- Steadies a cylinder's piston rod just behind its seal, so that the seal isn't pushed off centre.
- Rod: polished stainless steel, 15.95 mm across, sliding 81 mm at up to 0.5 m/s.
- Seat: a 19 mm H7 bore in aluminium. It opens into a recess 26 mm across. The seal's inner face lies 1.5 mm above the recess's floor, which is the datum.
- Behind the datum the seat runs on for 67 mm.
- Side load is small: separate guide rods carry the payload.
- Greased air at up to 12 bar on this side of the seal.
- It must not creep along the rod's line.
- 500 a year.

The side load is light and the rod is polished stainless, so a plain plastic bush is enough. I turn it from acetal rod, which slides well with grease and can't score the rod.

The outside is 19.08 mm, a 0.08 mm press in the seat. The wall is thin, so the bore closes by about the same amount. I therefore turn it to 16.1 mm; pressed in, it comes to 16.02 mm and leaves 0.07 mm of play on the rod.

A flange, 25.5 mm across and 1.5 mm thick, fills the space between the recess's floor and the seal. Trapped there, the bush stays put even if the press fit relaxes. Overall length is 20 mm, which gives more than one rod diameter of guidance. The inner end is chamfered to start it in the seat.

The part in build123d (millimetres):

```python
"""Rod bush. The flange's outer face lies on z = 0 and z runs into the seat; the recess's floor, the datum, is at z = 1.5."""

from build123d import *

EDGE = 0.3  # broken edge
LEAD = 0.5  # half the length of the inner end's chamfer
BUSH_WALL = 1.5
ROD_BUSH_L, BUSH_TIGHT = 20, 0.08
BUSH_OVER = 0.1  # of the rod bush's free bore, which closes by BUSH_TIGHT in its seat and then has 0.07 of play
FLANGE_D, FLANGE_T = 25.5, 1.5  # trapped under the rod seal
ROD_D = 16


def half_section(*corners):
    """Half of a round piece's section about z, from (diameter, z) corners."""
    with BuildSketch(Plane.XZ) as section:
        Polygon(*[(d / 2, z) for d, z in corners], align=None)
    return section.sketch


inner, outer = ROD_D + BUSH_OVER, ROD_D + 2 * BUSH_WALL + BUSH_TIGHT
with BuildPart() as bush:
    revolve(half_section((inner + 2 * EDGE, 0), (FLANGE_D, 0), (FLANGE_D, FLANGE_T), (outer, FLANGE_T), (outer, ROD_BUSH_L - 2 * LEAD), (outer - 2 * EDGE, ROD_BUSH_L),
                         (inner + 2 * EDGE, ROD_BUSH_L), (inner, ROD_BUSH_L - EDGE), (inner, EDGE)), Axis.Z)

result = bush.part
```
